- The hinge axle of a swinging sonar strut. It passes the drive's torque into the strut.
- Datum: the strut's middle plane, x = 0, along the hinge.
- Strut: an aluminium channel, 88 mm over its two 3 mm flanges, which have 30.2 mm holes and end in 20 mm radii round the hinge. A 12 mm hole in each, 28 mm along the strut from the hinge, gives access.
- Torque limiter: its face is at x = 50, with a 40 mm centring recess 3 mm deep and four M6 threads on a 56 mm circle. Screws come from the strut's side.
- Plain bush: bore 16 mm, from x = -90 to -102.
- Angle sensor: its face is at x = -103. It reads a 6 × 3 mm magnet on the axis.
- Torque up to 68 N m. Across the hinge up to about 1,500 N, when the drive presses the lowered strut against a stop bar 45 mm from the axis.
- Sea water. 25 a year.

All the torque enters at one end and leaves through the two welds; the other end carries only side load. So the hub is thick where it twists and slim where it turns. The bush takes about half of the 1,500 N, 36 mm from the root of the 22 mm neck. That is about 26 MPa in bending, and 6061 softened by the weld still yields only above 100 MPa.

It is turned from 6061-T6, which welds to the strut, and hard anodised afterwards for the bush and the sea. The body is 30 mm with a 20 mm bore from the drive end. At 68 N m it sees about 16 MPa in shear, so the bore is free weight saving. It is blind, and stops before the body narrows to 22 mm.

A 70 mm flange, 6 mm thick, lies between strut and limiter. Its four 6.6 mm holes sit at 28 mm radius. Three lie outside the strut's rounded end, and the fourth is reached through the strut's access hole. A 39.96 mm spigot centres it.

The journal is 15.96 mm. Its shoulder stops 0.5 mm short of the bush. The magnet is sunk flush in the end face, 1 mm from the sensor, which therefore reads the strut itself even after the limiter has slipped.

The part in CadQuery (millimetres):

```python
"""Strut hub. Built along the hinge: z here is the brief's x, from the same datum. Its flange is screwed to the torque limiter; its other end runs in the bush, and carries the sensor's magnet."""

import cadquery as cq

CLEAR = {3: 3.4, 4: 4.5, 5: 5.5, 6: 6.6, 8: 9}
PIN_PLAY = 0.04
BUSH_FLANGE = 1
JOURNAL_D = 16
STRUT_W = 88
STRUT_HUB_D = 30
BLOCK_X = 97
BLOCK_T = 12
LIMITER_FACE = 70
LIMITER_PILOT = 40
LIMITER_SCREW_R = 28
HUB_FLANGE_T = 6
HUB_NECK = (22, -52)
HUB_BORE = (20, 96)
MAGNET = (6, 3)

GEAR_X = BLOCK_X + BLOCK_T / 2
JOURNAL_X = BLOCK_T / 2 + BUSH_FLANGE + 0.5 - BLOCK_X
HUB_END = 1 - GEAR_X
LIMITER_FROM = STRUT_W / 2 + HUB_FLANGE_T

r, journal, (neck, step), (bore, depth) = STRUT_HUB_D / 2, (JOURNAL_D - PIN_PLAY) / 2, HUB_NECK, HUB_BORE
back, pilot, end, pocket = STRUT_W / 2, (LIMITER_PILOT - PIN_PLAY) / 2, LIMITER_FROM + 2.5, (MAGNET[0] + 0.1) / 2
outline = [
    # magnet pocket
    (0, HUB_END + MAGNET[1] + 0.6 * pocket), (pocket, HUB_END + MAGNET[1]), (pocket, HUB_END),
    # journal, neck and hub
    (journal - 0.8, HUB_END), (journal, HUB_END + 0.8), (journal, JOURNAL_X), (neck / 2, JOURNAL_X), (neck / 2, step - 8), (r, step), (r, back),
    # flange and pilot
    (LIMITER_FACE / 2, back), (LIMITER_FACE / 2, LIMITER_FROM), (pilot, LIMITER_FROM), (pilot, end - 0.5), (pilot - 0.5, end),
    # bore
    (bore / 2, end), (bore / 2, end - depth), (0, end - depth - 0.3 * bore),
]

result = (
    cq.Workplane("XZ")
    .polyline(outline)
    .close()
    .revolve(360, (0, 0, 0), (0, 1, 0))
    # limiter screws
    .copyWorkplane(cq.Workplane("XY", origin=(0, 0, LIMITER_FROM)))
    .polarArray(LIMITER_SCREW_R, 0, 360, 4)
    .circle(CLEAR[6] / 2)
    .cutBlind(-HUB_FLANGE_T)
)
```
